Design the housing that holds a drone's two forward cameras under its nose. Datum: centre of the front face; x to the aircraft's left, heights upward, depths behind the face, all in mm.

The depth camera, 104 x 9.6, is bonded in from the front with its back at depth 4.5; a 1 mm window covers it, with 0.2 of play round its four lens barrels and 0.2 inside the housing's walls. Its lead has a 10 x 1.8 plug and leaves backward at x = 12. The housing hangs from two 2.2 mm thread-forming screws that come down at x = ±21, depth 6.8, and end at height 2.4. Its top seats on spacers at height 7.15.

A small colour camera tilts by hand below. Its pivot is at height −14.2, depth 5.2; its trunnions end at x = ±7.5, and a 1.5 x 7 screw enters each from outside, 3 deep.

The cameras weigh about 10 g. Outdoors, in sun. 2,000 a year.

One ASA moulding holds both cameras, so the places of the pivot and of the depth camera's seat come from the tool. It is a 109 x 14.3 mm tray, 9.5 mm deep with 1.2 mm walls, open at the front for the camera and window. A shallow chin widens part of its lower edge.

Two bosses behind the camera do double duty: they take the hanging screws and, with three thin ribs, seat the camera at depth 4.5. Their pilots are 5.6 mm deep for 4.8 mm of screw. The tray leaves the camera over 1 mm of play on every side, so the window must go on before the bond sets; it centres the camera to within 0.4 mm.

The back has a 12 x 4 mm slot, so the plug passes before the camera is bonded in. Below, two prongs stand 15 mm apart. Each is 4 mm thick at the pivot, which leaves the 7 mm screw 3 mm of grip in the trunnion. The 1.8 mm pivot holes let the screws turn freely. Side cores form these holes and the top pilots; the rest opens front to back.

The part in CadQuery (millimetres):

```python
"""Camera housing, drawn lying: the front face is at z = 0 and looks up, y is the height, and depth runs toward -z."""

import math
import cadquery as cq

SIDES = (-1, 1)
DRAFT = 1
PILOT_D = 1.8
BAR, BAR_R, BAR_DEPTH, BAR_WALL = (109, 14.3), 4, 9.5, 1.2
BAR_FACE_Y = -116
BAR_PARTING = 3
BAR_CHIN = [(4.5, 0), (8, -2), (22.5, -2), (26, 0)]
BAR_POST_X, BAR_POST_BACK, BAR_SEAT = 21, 6.8, 4.5
BAR_CABLE_X, BAR_CABLE_SLOT = 12, (12, 4)  # the slot passes the depth camera's plug
EYE_DROP = 14.2
FORK_GAP = 15
FORK_OUT = 11.5
FORK_DEPTH = 4.4
PIVOT_CLEAR = 1.8
EYE_Y = BAR_FACE_Y + BAR_PARTING + FORK_DEPTH / 2


def pin(d, length, start, direction, draft=DRAFT):
    """A drafted pin, d across at its start, that narrows along its direction."""
    tip = d / 2 - length * math.tan(math.radians(draft))
    return cq.Solid.makeCone(d / 2, tip, length, cq.Vector(*start), cq.Vector(*direction))


def drafted(wire, z0, z1, draft=DRAFT):
    """A prism from the outline at z0 that narrows toward z1."""
    base = wire.moved(cq.Location((0, 0, z0)))
    return cq.Workplane(obj=cq.Solid.extrudeLinear(base, [], cq.Vector(0, 0, z1 - z0), draft))


def bar_outline(inset=0):
    x, y = BAR[0] / 2, BAR[1] / 2
    points = [(-x, -y), *[(cx, cy - y) for cx, cy in BAR_CHIN], (x, -y), (x, y), (-x, y)]
    outline = cq.Wire.makePolygon([cq.Vector(px, py, 0) for px, py in points], close=True)
    outline = outline.fillet2D(2, [v for v in outline.Vertices() if abs(v.X) < x - 1])
    outline = outline.fillet2D(BAR_R, [v for v in outline.Vertices() if abs(v.X) > x - 1])
    return outline.offset2D(-inset)[0] if inset else outline


def fork_prong(s):
    top, pivot = -BAR[1] / 2 + 0.6, -EYE_DROP
    inner = FORK_GAP / 2
    points = [(inner, top), (inner, pivot - 4.7), (FORK_OUT - 1, pivot - 4.7), (FORK_OUT, pivot - 2), (FORK_OUT, pivot + 2), (14, top)]
    return (
        cq.Workplane("XY", origin=(0, 0, -BAR_PARTING))
        .polyline([(s * x, y) for x, y in points])
        .close()
        .extrude(-FORK_DEPTH, taper=0.5)
    )


def bar_pins():
    """The holes that side cores form: two pilots in the top, and the pivot's holes."""
    top = [pin(PILOT_D, 5.8, (s * BAR_POST_X, BAR[1] / 2 + 0.2, -BAR_POST_BACK), (0, -1, 0), 0.5) for s in SIDES]
    return top + [
        pin(PIVOT_CLEAR, FORK_OUT - FORK_GAP / 2 + 0.3, (s * (FORK_OUT + 0.1), -EYE_DROP, BAR_FACE_Y - EYE_Y), (-s, 0, 0), 0.5)
        for s in SIDES
    ]


skin = drafted(bar_outline(), -BAR_PARTING, -BAR_DEPTH, 0.5)
rim = drafted(bar_outline(), -BAR_PARTING, 0, 0.5)
room = drafted(bar_outline(BAR_WALL), 0, BAR_WALL - BAR_DEPTH, 0.5).faces("<Z").edges().fillet(0.4)

# bosses and ribs that seat the module
seat_height = BAR_DEPTH - 0.5 - BAR_SEAT
bosses = (
    cq.Workplane("XY", origin=(0, 0, 0.5 - BAR_DEPTH))
    .pushPoints([(s * BAR_POST_X, BAR[1] / 2 - 3.6) for s in SIDES])
    .rect(4.2, 6)
    .extrude(seat_height, taper=DRAFT)
)
ribs = (
    cq.Workplane("XY", origin=(0, 0, 0.5 - BAR_DEPTH))
    .rarray(44, 1, 3, 1)
    .rect(1, BAR[1] - 1.2)
    .extrude(seat_height, taper=0.5)
)
cable_slot = (
    cq.Workplane("XY", origin=(BAR_CABLE_X, 0, -BAR_DEPTH))
    .slot2D(*BAR_CABLE_SLOT)
    .extrude(BAR_WALL)
)

housing = skin.union(rim)
for s in SIDES:
    housing = housing.union(fork_prong(s))
housing = housing.cut(room).union(bosses).union(ribs).cut(cable_slot)
for hole in bar_pins():
    housing = housing.cut(cq.Workplane(obj=hole))

result = housing
```
